Design the driving half of an elastic jaw coupling that is also the outer half of a slip clutch in a rover's wheel drive. The inner half is a steel sleeve, 21.96 mm across and 18 mm long, on a 12 mm shaft that ends 2 mm beyond it; a waved ring 15 mm wide round the sleeve presses outward into a 22 mm bore. A key 18 mm long reaches 7.5 mm from the axis and must not creep out toward the coupling. The coupling's four-armed spider, size 14, is 30 mm across and 13 mm thick, with a core 15.6 mm across and two gaps of 40 degrees for this side. The load is 24 Nm at most, where the clutch slips. A fixed sleeve of 32 mm bore surrounds it all. Yearly need: eight.

This piece is a cup with two jaws. I turn it from 7075-T6, mill the jaws and anodise it.

The cup is 30 mm across, which leaves 1 mm to the fixed sleeve, and has a 22 mm bore 18 mm deep. Its 4 mm wall backs the pressing ring, and a chamfered mouth leads the ring in.

A 2 mm web closes the cup. Its 12.5 mm hole lets the shaft's end through but stops the key, whose edge lies 7.5 mm from the axis.

The two jaws span 40 degrees, from 8 to 15 mm radius, and stand 11.5 mm high, so they don't touch the far hub across the 13 mm spider. At 24 Nm each carries 24 / (2 × 0.0115) = 1,040 N. Taken at half height, that bends the jaw's root with about 80 MPa, far below the alloy's strength.

The model, in FreeCAD:

```python
"""Gearhead hub: z runs from the cup's open mouth to the jaws, which fit a coupling spider of size 14."""

import FreeCAD as App
import Part
from FreeCAD import Vector

LEAD_IN = 0.5
COUPLING_D = 30
GEAR_HUB = 20
JAW_ANGLE = 40
JAW_R, JAW_L = 8, 11.5
CLUTCH_D = 22
CLUTCH_L = 18
CLUTCH_WEB_BORE = 12.5  # the web under the jaws keeps the key in

Z = Vector(0, 0, 1)


def cylinder(d, z0, z1):
    return Part.makeCylinder(d / 2, z1 - z0, Vector(0, 0, z0))


def cone(d0, d1, z0, z1):
    return Part.makeCone(d0 / 2, d1 / 2, z1 - z0, Vector(0, 0, z0))


def sector(r0, r1, span, at, z, height):
    wedge = Part.makeCylinder(r1, height, Vector(0, 0, z), Z, span)
    wedge.rotate(Vector(0, 0, 0), Z, at - span / 2)
    return wedge.cut(Part.makeCylinder(r0, height, Vector(0, 0, z)))


def jaws(height):
    return [sector(JAW_R, COUPLING_D / 2, JAW_ANGLE, a, height, JAW_L) for a in (90, 270)]


hub = cone(COUPLING_D - 1, COUPLING_D, 0, LEAD_IN).fuse(cylinder(COUPLING_D, LEAD_IN, GEAR_HUB))
hub = hub.cut(cone(CLUTCH_D + 0.6, CLUTCH_D, 0, 1))
hub = hub.cut(cylinder(CLUTCH_D, 1, CLUTCH_L))
hub = hub.cut(cylinder(CLUTCH_WEB_BORE, CLUTCH_L, GEAR_HUB))
hub = hub.multiFuse(jaws(GEAR_HUB))

result = hub
Part.show(result)
```
